On top of a hydraulic cylinder's head, something must keep the rod guide and its wiper from being pushed out. The guide is 48 mm across and ends flush with the head's top face, and a 32 mm rod slides through its middle. Oil at 140 bar acts on the rod seal below, between 32 and 42 mm diameter. Four M10 tie rods come up through the head at ±32 mm from the rod's axis both ways. They end 26 mm above the face, are drawn to 18 kN each, and their nuts are 8.4 mm high. The head is 90 mm wide. Twelve are needed a year.

The oil pushes on 581 mm² of seal, so the guide presses outward with 581 × 14 = 8.1 kN. A flat plate under the existing tie-rod nuts holds that without any screws of its own.

I make it 90 mm square to match the head, and 10 mm thick. Shear round the 48 mm guide is then only about 5 MPa. Plate and nut use 18.4 mm of the 26 mm of tie rod, so the nuts get full thread. S355 takes the pressure under the nuts.

The centre hole is 34 mm, 1 mm clear of the rod all round, yet it still covers the rim of the guide and most of the wiper. The four holes are 11 mm, and the corners have a 5 mm radius. The outline and the rod hole are laser-cut; the four tie-rod holes are drilled in a jig.

The part in build123d (millimetres):

```python
"""Retainer. Holds guide and wiper in the head."""

import math
from typing import NamedTuple
from build123d import *

X, Y, Z = Vector(1, 0, 0), Vector(0, 1, 0), Vector(0, 0, 1)
THREAD = {3: (0.5, 2.5, 3.4), 4: (0.7, 3.3, 4.5), 5: (0.8, 4.2, 5.5), 6: (1, 5, 6.6), 8: (1.25, 6.8, 9), 10: (1.5, 8.5, 11),
          9.73: (0.907, 8.8, 10), 16: (2, 14, 17.5), 20: (1.5, 18.5, 21), 20.96: (1.814, 19, 22), 24: (2, 22, 24.5), 25: (1.5, 23.5, 26)}
LEAD_IN = 1
DRILL_POINT = 118
ROD_D = 32
BLOCK_W = 90
TIE_AT = 32
RETAINER_T = 10
UP = (Align.CENTER, Align.CENTER, Align.MIN)


def stand(at, z=Z, x=None):
    """A place with its z axis along z."""
    return Plane(Vector(at), z_dir=z, x_dir=x or (Y if abs(z.normalized().X) > 0.9 else z.cross(X).cross(z))).location


def corners(a, b):
    return [(a, b), (-a, b), (-a, -b), (a, -b)]


class Drilling(NamedTuple):
    at: Vector
    along: Vector
    d: float
    depth: float
    thread: float = 0
    thread_deep: float = 0
    through: bool = False
    reamed: bool = False


def drilled(points, along, d, depth, through=True, reamed=False):
    return [Drilling(Vector(p), along, d, depth, through=through, reamed=reamed) for p in points]


def on_top(points, z):
    return [(u, v, z) for u, v in points]


def cut_holes(holes):
    """Takes the holes out of the part that is being built; threads stand at their major diameter."""
    for hole in holes:
        with Locations(stand(hole.at, hole.along)):
            Cylinder(hole.d / 2, hole.depth, align=UP, mode=Mode.SUBTRACT)
            if hole.thread:
                Cylinder(hole.thread / 2, hole.thread_deep, align=UP, mode=Mode.SUBTRACT)
            if hole.reamed:
                Cone(hole.d / 2 + LEAD_IN, hole.d / 2, LEAD_IN, align=UP, mode=Mode.SUBTRACT)
            if not hole.through:
                with Locations((0, 0, hole.depth)):
                    Cone(hole.d / 2, 0, hole.d / 2 / math.tan(math.radians(DRILL_POINT / 2)), align=UP, mode=Mode.SUBTRACT)


TIES = corners(TIE_AT, TIE_AT)
RETAINER_HOLES = drilled(on_top(TIES, RETAINER_T), -Z, THREAD[10][2], RETAINER_T)
outline = corners(BLOCK_W / 2, BLOCK_W / 2)
thick = RETAINER_T
holes = RETAINER_HOLES
windows = [(0, 0, ROD_D + 2)]
radius = 5

with BuildPart() as part:
    with BuildSketch() as sketch:
        with BuildLine():
            Polyline(*outline, close=True)
        make_face()
        if radius:
            fillet(sketch.vertices(), radius)
        for u, v, d in windows:
            with Locations((u, v)):
                Circle(d / 2, mode=Mode.SUBTRACT)
    extrude(amount=thick, dir=Z)
    cut_holes(holes)

result = part.part
```
